This is the side of a rover's body from which the sample bin hangs. The suspension's axle and the wheel cables also pass through it. One is made a year, for a dusty, sunny site.

Datum: x forward from the middle, heights from the frame's underside, in mm.
- Frame 476 long. Screw holes at x ±228, heights 31.5 and 251.5; x ±105, height 10; and x 105 and 200, height 278, in the top rail.
- A deck flange hangs down to 272 behind x = 70. Ahead of that there is room up to 293.
- Two bin hangers on the outer face, screwed from inside: x 105 and 200, heights 190 and 252. Bin and samples weigh 2.5 kg, centred 115 out from the wall.
- Axle spacer, 24 across, at x 0, height 35.
- Two cable runs, a group 12 across fore and a single 6 mm cable aft, 43 from the axle's centre. They swing 20 degrees either way about directions 20 degrees above level, fore and aft. Rubber edging takes 1.5 a side; its slit membrane closes the slot round the cables and keeps the dust out.

The bin decides the shape. It pulls at the upper hanger screws, which lie in open sheet between posts 456 mm apart, and a thin panel would bulge there. Instead of thickening the whole wall I let a tab, 135 mm wide, rise 18 mm above the top edge just over the hangers. Two screws tie it to the top rail, 26 mm above the hangers' upper screws. It stands ahead of the deck's flange, where the space is free.

The rest can then be 1 mm 5052-H32, 466 x 271 mm, cut by laser and powder coated white.

The axle's hole is 26 mm, 1 mm clear of the spacer all round. The cables get two arc slots on a 43 mm radius, 18 mm wide, which leaves 15 mm inside the rubber edging for a 12 mm group. A round hole for the same swing would open the body to dust. The edges are broken on both faces.

The part in build123d (millimetres):

```python
"""Left wall, drawn flat with its outer face at z = 0: x forward, y the height above the ground, which is 310 more than the height above the frame's underside."""

from build123d import *

PZ = (0, 0, 1)
SIDES = (-1, 1)


def grid(a, b):
    return [(i * a, j * b) for i in SIDES for j in SIDES]


SHEET_HOLE = 4.8  # clears a 4.2 screw
FRAME_X = 238
FRAME_LOW = 310
FRAME_TOP = 603
RAIL = 20
RAIL_H = 30
RAIL_X = FRAME_X - RAIL / 2
POST_L = FRAME_TOP - RAIL_H - FRAME_LOW - RAIL
POST_Z, POST_SCREW = FRAME_LOW + RAIL + POST_L / 2, 110
SKIN = 1
WALL_TOP = 581
WALL_END = 233
WALL_SCREW = 105
PIVOT_CABLE, PIVOT_ANGLES, PIVOT_SLOT = 43, (20, 160), 18  # the corners' cables swing with the beams, in arc slots round the axle
HANGER_X = (105, 200)
HANGER_WALL_Z = (500, 562)
WALL_PLUG = (188, 560)
PLUG = 16
AXLE_Z = 345
SPACER_D = 24
ROCKER_SWING = 20


def seat(origin, z=PZ, x=None):
    return Plane(origin, x_dir=x, z_dir=z).location


def on_z(points, z):
    return [(a, b, z) for a, b in points]


def about(centre, points):
    return [(centre[0] + a, centre[1] + b) for a, b in points]


def rod(points, way, d, length, mode=Mode.ADD):
    with Locations(*[seat(p, way) for p in points]):
        Cylinder(d / 2, length, align=(Align.CENTER, Align.CENTER, Align.MIN), mode=mode)


def cut(points, way, d, length):
    rod(points, way, d, length, Mode.SUBTRACT)


def slab(width, height, radius, plane=Plane.XY, centre=(0, 0)):
    with BuildSketch(plane) as sketch:
        with Locations(centre):
            RectangleRounded(width, height, radius)
    return sketch.sketch


def arc_slot(radius, swing, width):
    """What a pin or a cable sweeps as it swings each way from +x."""
    with BuildSketch() as sketch:
        with BuildLine(mode=Mode.PRIVATE) as path:
            CenterArc((0, 0), radius, -swing, 2 * swing)
        SlotArc(path.wire(), width)
    return sketch.sketch


SIDE_SCREWS = about((0, POST_Z), grid(RAIL_X, POST_SCREW)) + [(s * WALL_SCREW, FRAME_LOW + RAIL / 2) for s in SIDES]
HANGER_SCREWS = [(x, z) for x in HANGER_X for z in HANGER_WALL_Z]
TAB_SCREWS = [(x, FRAME_TOP - RAIL_H / 2) for x in HANGER_X]
SLOT_PLACES = [Pos(0, AXLE_Z) * Rot(0, 0, angle) for angle in PIVOT_ANGLES]


def pierce(*sets, sheet=SKIN):
    for points, d in sets:
        cut(on_z(points, 0), PZ, d, sheet)


left = True

with BuildPart() as p:
    extrude(slab(2 * WALL_END, WALL_TOP - FRAME_LOW, 2, centre=(0, (WALL_TOP + FRAME_LOW) / 2)), SKIN)
    if left:  # a tab takes the bin's pull to the top rail
        extrude(slab(HANGER_X[1] - HANGER_X[0] + 40, 36, 4, centre=(sum(HANGER_X) / 2, WALL_TOP)), SKIN)
    else:
        pierce(([WALL_PLUG], PLUG))
    pierce((SIDE_SCREWS + (HANGER_SCREWS + TAB_SCREWS) * left, SHEET_HOLE), ([(0, AXLE_Z)], SPACER_D + 2))
    for place in SLOT_PLACES:
        extrude(arc_slot(PIVOT_CABLE, ROCKER_SWING, PIVOT_SLOT).moved(place), SKIN, mode=Mode.SUBTRACT)

result = p.part
```
